The left wall of a wooden drawer is also its runner, sliding on a plywood floor with a plywood ceiling 80 mm above it and the box's wall 11 mm outside the drawer's inner space. The box's walls are beech too, and hold floor and ceiling in their grooves. Measured from the rear face of the drawer's front, which can take the wall's end 8 mm deep, the drawer's back occupies 260 to 270 mm; the drawer's 4 mm bottom lies 5 mm above the floor and reaches 4.5 mm into the wall. Open by 200 mm with 2 kg of paints, the drawer presses this wall on the floor's front edge with 38 N and its rear top corner on the ceiling with 23 N, and the pull should stay light through damp summers; 10,000 a year.

Plain wood on plywood is enough for 2 kg, provided the wood is hard and waxed. The wall is beech board with hard wax oil, 10 mm thick and 79 mm high, which leaves 1 mm of play at the side and 1 mm above for damp weather. With 4% more moisture in a damp summer a flat-sawn wall grows by 79 x 4 x 0.4% = 1.3 mm, but the box's beech walls lift the ceiling as they swell, by 0.6 mm even if quarter-sawn, so at least 0.3 mm stays free. The small gap above also limits how far the open drawer droops.

It is 278 mm long: 270 mm behind the front, plus 8 mm housed in it. A groove 5 mm deep and 4.2 mm high takes the bottom, half the wall's thickness. At the rear a rebate 5 mm deep and 10 mm long receives the end of the drawer's back, so the joint is glued on two faces and stays square.

Long edges are rounded to 1 mm so that they do not scrape the plywood. The short edge across the top of the rear end presses on the ceiling with 23 N and would scrape it if left sharp, so it is rounded to 1 mm too. Groove and rebate are cut on the router.

CAD program (FreeCAD, mm):

```python
"""Left drawer side."""

import FreeCAD as App
import Part
from FreeCAD import Vector

BOARD_EDGE = 1
FIT, PLAY = 0.2, 0.5  # in a glued housing, and a side where wood slides
BOX_H = 105
PLY, GROOVE, GROOVE_LIP = 4, 5, 5
RIM = 12  # of the box, above the plywood that is the drawer's ceiling
DRAWER_D = 270
DRAWER_T = 10
HOUSED = 8
GROOVE_W = PLY + FIT
TRAY_Z = BOX_H - RIM - PLY
DRAWER_Z = GROOVE_LIP + PLY
DRAWER_H = TRAY_Z - DRAWER_Z - 2 * PLAY
side = -1

# Its inner face is x = 0, and y = 0 the back of the drawer's front
groove = Part.makeBox(2 * GROOVE, DRAWER_D + HOUSED, GROOVE_W, Vector(-GROOVE, -HOUSED, GROOVE_LIP))
rebate = Part.makeBox(2 * GROOVE, DRAWER_T, DRAWER_H, Vector(-GROOVE, DRAWER_D - DRAWER_T, 0))
wall = Part.makeBox(
    DRAWER_T, DRAWER_D + HOUSED, DRAWER_H, Vector((side - 1) * DRAWER_T / 2, -HOUSED, 0)
)
# the long ones, and the rear one that presses on the ceiling
edges = [
    e for e in wall.Edges
    if e.BoundBox.YLength > DRAWER_T
    or (e.CenterOfMass.y > DRAWER_D - BOARD_EDGE and e.CenterOfMass.z > DRAWER_H - BOARD_EDGE)
]
wall = wall.makeFillet(BOARD_EDGE, edges).cut(groove).cut(rebate).removeSplitter()

result = wall
Part.show(result)
```
